A rubber track with a 48 mm pitch has steel cross bars on its inside, 16 mm wide, round-nosed and standing 12 mm high, with pockets between them 20 mm wide and 7 deep; its cords lie 6 mm outside the inner face. This wheel drives it: at 96 rpm the carrier should do about 3 km/h, with up to 200 Nm of torque. It sits on a 50 mm spigot against a flange and is held by six M8 screws on a 68 mm circle. Grit and mud are always present, and 300 are needed a year.

3 km/h at 96 rpm is 521 mm a turn, or 10.9 pitches, so the wheel has 11 teeth. That puts the cords at 11 × 48 / 2π = 84 mm radius and the roots, where the bars lie, at 66.

Wear decides the material. Strength does not: 200 Nm at 74 mm is 2.7 kN, and even on one tooth it bends the root by only about 20 MPa. Wear plate of 450 HB is laser-cut and needs no hardening afterwards. The screw holes are drilled.

At 15 mm thick, the teeth enter the 20 mm pockets with 2.5 mm each side. Their tips end on the cord line, 6 mm into pockets of 7. Each gap fits the bar's 8 mm radius with 2.5 mm of play either way, for grit and track stretch. Flanks lean 10° and tips are rounded by 3 mm, so bars enter and leave freely.

The part in CadQuery (millimetres):

```python
"""Sprocket."""

from math import acos, atan2, cos, degrees, dist, hypot, radians, sin, tan
import cadquery as cq

THICK_PLATE = 15
CLEAR = {3: 3.4, 4: 4.5, 5: 5.5, 6: 6.6, 8: 9, 10: 11, 12: 13, 16: 16.5}
CORD = 6
LINK_R, LINK_H = 8, 12  # the track's steel cross bars: nose radius and height
SPROCKET_R = 78
TEETH, TOOTH_PLAY, TOOTH_LEAN, TOOTH_TIP_R = 11, 2.5, 10, 3
HUB_PILOT_D = 50
HUB_PCD = 68
HUB_SCREWS = 6


def polar(centre, radius, angle):
    return (centre[0] + radius * cos(radians(angle)), centre[1] + radius * sin(radians(angle)))


def tangent_angle(a, ra, b, rb):
    """Direction of the normal to the line that touches two circles, on the left of the way from a to b."""
    return degrees(atan2(b[1] - a[1], b[0] - a[0]) + acos((ra - rb) / dist(a, b)))


tip, seat, flank = SPROCKET_R + CORD, SPROCKET_R - LINK_H + LINK_R, 2 * LINK_R
mouth = TOOTH_PLAY + LINK_R + flank * tan(radians(TOOTH_LEAN))

upper, lower = (0, TOOTH_PLAY), (0, -TOOTH_PLAY)
angle = tangent_angle(upper, LINK_R, (flank, mouth), 0)
gap = (
    cq.Workplane("XY")
    .moveTo(flank, -mouth)
    .lineTo(flank, mouth)
    .lineTo(*polar(upper, LINK_R, angle))
    .threePointArc(polar(upper, LINK_R, (angle + 180) / 2), (-LINK_R, TOOTH_PLAY))
    .lineTo(-LINK_R, -TOOTH_PLAY)
    .threePointArc(polar(lower, LINK_R, -(angle + 180) / 2), polar(lower, LINK_R, -angle))
    .close()
    .extrude(THICK_PLATE)
)
gaps = cq.Workplane("XY").polarArray(seat, 0, 360, TEETH).eachpoint(lambda loc: gap.val().moved(loc))

sprocket = (
    cq.Workplane("XY")
    .circle(tip)
    .extrude(THICK_PLATE)
    .cut(gaps)
    .edges("|Z")
    .filter(lambda e: hypot(e.Center().x, e.Center().y) > SPROCKET_R)
    .fillet(TOOTH_TIP_R)
    .faces(">Z")
    .workplane(origin=(0, 0, 0))
    .hole(HUB_PILOT_D + 0.3)
    .faces(">Z")
    .workplane(origin=(0, 0, 0))
    .polarArray(HUB_PCD / 2, 180 / HUB_SCREWS, 360, HUB_SCREWS)
    .hole(CLEAR[8])
)

result = sprocket
```
